A cap closes the outer end of an acid tap, holds its spring and serves as the track for its lever. Measure from the shoulder on the tap's barrel, which is Ø28.

- Beyond the shoulder stands a boss, 17 mm long, with a 26 × 2 mm outside thread, 0.65 deep.
- The spring, Ø17 outside, ends at 22 mm and must stay centred. It pushes 36 N with the tap shut and 63 N with it open.
- A Ø13 stem slides out through the middle.
- The lever's heel is two cheeks that straddle the stem, 14 mm apart inside and 22 mm over the outside. They roll on a flat face at 25 mm, up to 14 mm to one side of the axis, and press back about as hard as the spring.

The cap comes off by hand for cleaning, with wet gloves. Our moulds have no unscrewing cores, and we need 20,000 caps a year.

Stripping the thread off its core limits its depth: 0.65 mm on Ø26 stretches the cap by 5%, about as far as I would take PP. Five turns make up for the shallow ridge. They give roughly 390 mm of it, so even 63 N is under 0.2 N per mm.

The end wall is 3 mm thick, between spring and lever. Inside, a recess of Ø17.5 and 1 mm deep centres the spring; a Ø13.5 hole passes the stem. Outside, the cap is Ø33 with a 2.5 mm edge radius, which leaves the face flat out to 13.6 mm. The cheeks' inner edges, 7 mm off to each side, run off that flat 11.7 mm out. For the last 2.3 mm of the track the heel therefore bears on those edges alone, where the radius begins, and sinks by about 0.1 mm. They may mark the cap there, but the tap still opens fully, because by then the lever rests near the stem, on the flat.

From the shoulder the outside flares from Ø28.4 to Ø33 over 8.5 mm, so it runs on from the barrel. Eight rounded ribs above the flare give wet gloves a hold. The mould parts at the widest point; once the outside is free, the cap can stretch off the core.

The model, in CadQuery:

```python
"""Tap cap."""

from math import cos, radians, tan
import cadquery as cq

WALL = 3
PLAY = 0.5  # running fits, on the diameter
TAP_THREAD = (26, 2, 0.65)
THREAD_TAPER = 1
BARREL_D = 28
BARREL_L = 81.5
ROD_D = 13
TAP_SPRING_Z = 69
TAP_CAP_D, TAP_CAP_L, TAP_CAP_CONE, TAP_CAP_RIBS = 33, 25, 8.5, 8
TAP_CAP_DEPTH, TAP_RIDGE = TAP_CAP_L - WALL - 1, {"start": 5, "turns": 5}
TAP_SPRING = (1.6, 17, 8, 53, BARREL_L + TAP_CAP_L - WALL - TAP_SPRING_Z)  # shuts with 36 N


def revolved(*corners):
    """A solid turned about Z from its corners (radius, height)."""
    return cq.Workplane("XZ").polyline(corners).close().revolve(360, (0, 0, 0), (0, 1, 0))


def grip_rib(d, length):
    tip = (d / 2 - 0.15, length)
    profile = (
        cq.Sketch()
        .polygon([(0, 0), (d / 2, 0), tip, (0, length), (0, 0)])
        .vertices(cq.selectors.NearestToPointSelector((*tip, 0)))
        .fillet(0.9)
    )
    return cq.Workplane("XZ").placeSketch(profile).revolve(360, (0, 0, 0), (0, 1, 0))


def thread(d, pitch, depth, start, turns, taper=THREAD_TAPER):
    """A right-hand inside ridge with 30 degree flanks and a crowned crest. It lies just under its mate, as when tightened."""
    root, z = d / 2 + depth / 5, start - 0.46 * pitch
    flank = [(-h, 0.225 * pitch + (0.6 * depth - h) * tan(radians(30))) for h in (-0.2, 0.9 * depth)]
    section = [*flank, (-depth, 0), *[(h, -w) for h, w in flank[::-1]]]
    r = root - z * tan(radians(taper))
    slant = turns * pitch / cos(radians(taper))  # makeHelix measures height along the cone
    helix = cq.Wire.makeHelix(pitch, slant, r, cq.Vector(0, 0, z), angle=-taper).Edges()[0]
    halves = round(2 * turns)
    ends = [helix.paramAt(k / halves) for k in range(halves + 1)]
    path = cq.Wire.assembleEdges([helix.trim(a, b) for a, b in zip(ends, ends[1:])])
    return (
        cq.Workplane("XZ")
        .polyline([(r + h, z + w) for h, w in section])
        .close()
        .sweep(path, isFrenet=True, transition="transformed")
    )


r = TAP_CAP_D / 2
cap = (
    revolved((0, 0), (BARREL_D / 2 + 0.2, 0), (r, TAP_CAP_CONE), (r - 0.5, TAP_CAP_L), (0, TAP_CAP_L))
    .faces(">Z")
    .edges()
    .fillet(2.5)
)

rib = grip_rib(2.8, 7.7).val()
ribs = (
    cq.Workplane("XY", origin=(0, 0, TAP_CAP_CONE))
    .polarArray(r - 0.2, 0, 360, TAP_CAP_RIBS)
    .eachpoint(lambda loc: rib.moved(loc), useLocalCoordinates=True)
)
cap = cap.union(ribs)

# The threaded hole clears the boss's crest by a fifth of the thread's depth.
mouth_r = TAP_THREAD[0] / 2 + TAP_THREAD[2] / 5
seat_r = (TAP_SPRING[1] + PLAY) / 2  # spring seat
rod_r = (ROD_D + PLAY) / 2
bore = revolved(
    (0, 0),
    (mouth_r, 0),
    (mouth_r - TAP_CAP_DEPTH * tan(radians(THREAD_TAPER)), TAP_CAP_DEPTH),
    (seat_r, TAP_CAP_DEPTH),
    (seat_r, TAP_CAP_L - WALL),
    (rod_r, TAP_CAP_L - WALL),
    (rod_r, TAP_CAP_L),
    (0, TAP_CAP_L),
)
cap = cap.cut(bore).union(thread(*TAP_THREAD, **TAP_RIDGE))

result = cap
```
